- The outermost length of an overhead line that guides the top of a stacker crane. It passes through a free-standing portal and ends in a nose.
- Datum: the nose's tip. The nose's two side gussets run from the tip to the portal at 760.
- Portal cross members, 160 wide and 180 high, meet both sides from 760 to 920.
- At 1,340 the line continues in a 160 × 180 × 10 hollow section. Two bars inside the joint have M16 threads 60 back from it, 40 above mid-height, and 160 back, 40 below.
- Underneath: a 40 mm square guide bar from 210 to the joint, and a buffer stop from 180 to 210.
- Loads: 2.7 kN sideways from the guide; a 1.2 kJ buffer with 70 mm of stroke, 150 below the underside.
- 20 a year.

A buffer that takes 1.2 kJ in 70 mm pushes with 17 kN on average. Its force climbs toward the end of the stroke, so the beam is reckoned for three times that, 51 kN. It acts 240 mm below the beam's axis, which makes 12 kN m. In a 160 × 180 × 10 hollow section that is about 39 MPa, and the push itself adds 8. S355 yields at 355, so the joint decides the section: the beam repeats its neighbour's, and the bars slide through both without a step.

It is S355, sawn square to 1,340 and drilled. Four 17.5 mm holes, two in each side wall, match the M16 threads in the bars. They are staggered, 40 above and 40 below mid-height.

The tube runs in one piece from joint to nose, and the portal members are welded against its sides. The guide bar therefore has an unbroken straight face above it. Both ends stay open, so no vent is needed.

CAD program (CadQuery, mm):

```python
"""Portal beam."""

import cadquery as cq

RACK_BEAM = (160, 180, 10)
TUBE_CORNER = 1.5  # outer corner radius, in walls
PORTAL_X = -7180
NOSE_L = 760
SPINE_X = PORTAL_X - NOSE_L
SPLICES_X = (-6600, -600)  # where the overhead beam meets the portal's beam and the roof's ridge
SPLICE_BOLTS = [(k * along, up) for k in (-1, 1) for along, up in ((60, 40), (160, -40))]
PORTAL_BEAM_L = SPLICES_X[0] - SPINE_X
CLEARANCE = {5: 5.5, 6: 6.6, 8: 9, 10: 11, 12: 13.5, 16: 17.5, 20: 22}


def tube(section, length):
    """A sawn length of hollow section along Z."""
    w, h, wall = section
    bore = (
        cq.Workplane("XY")
        .rect(w - 2 * wall, h - 2 * wall)
        .extrude(length)
        .edges("|Z")
        .fillet((TUBE_CORNER - 1) * wall)
    )
    return (
        cq.Workplane("XY")
        .rect(w, h)
        .extrude(length)
        .edges("|Z")
        .fillet(TUBE_CORNER * wall)
        .cut(bore)
    )


def spine_holes(start, length):
    """The splice bolts that fall on this length of the overhead line of beams."""
    holes = [(up, x + along - start) for x in SPLICES_X for along, up in SPLICE_BOLTS]
    return [(up, z) for up, z in holes if 0 < z < length]


def make_portal_beam():
    """Runs through the portal's head and out into its nose. Z runs from the nose's tip to the joint, and Y is up."""
    bolts = (
        cq.Workplane("YZ")
        .pushPoints(spine_holes(SPINE_X, PORTAL_BEAM_L))
        .circle(CLEARANCE[16] / 2)
        .extrude(RACK_BEAM[0], both=True)
    )
    return tube(RACK_BEAM, PORTAL_BEAM_L).cut(bolts)


result = make_portal_beam()
```
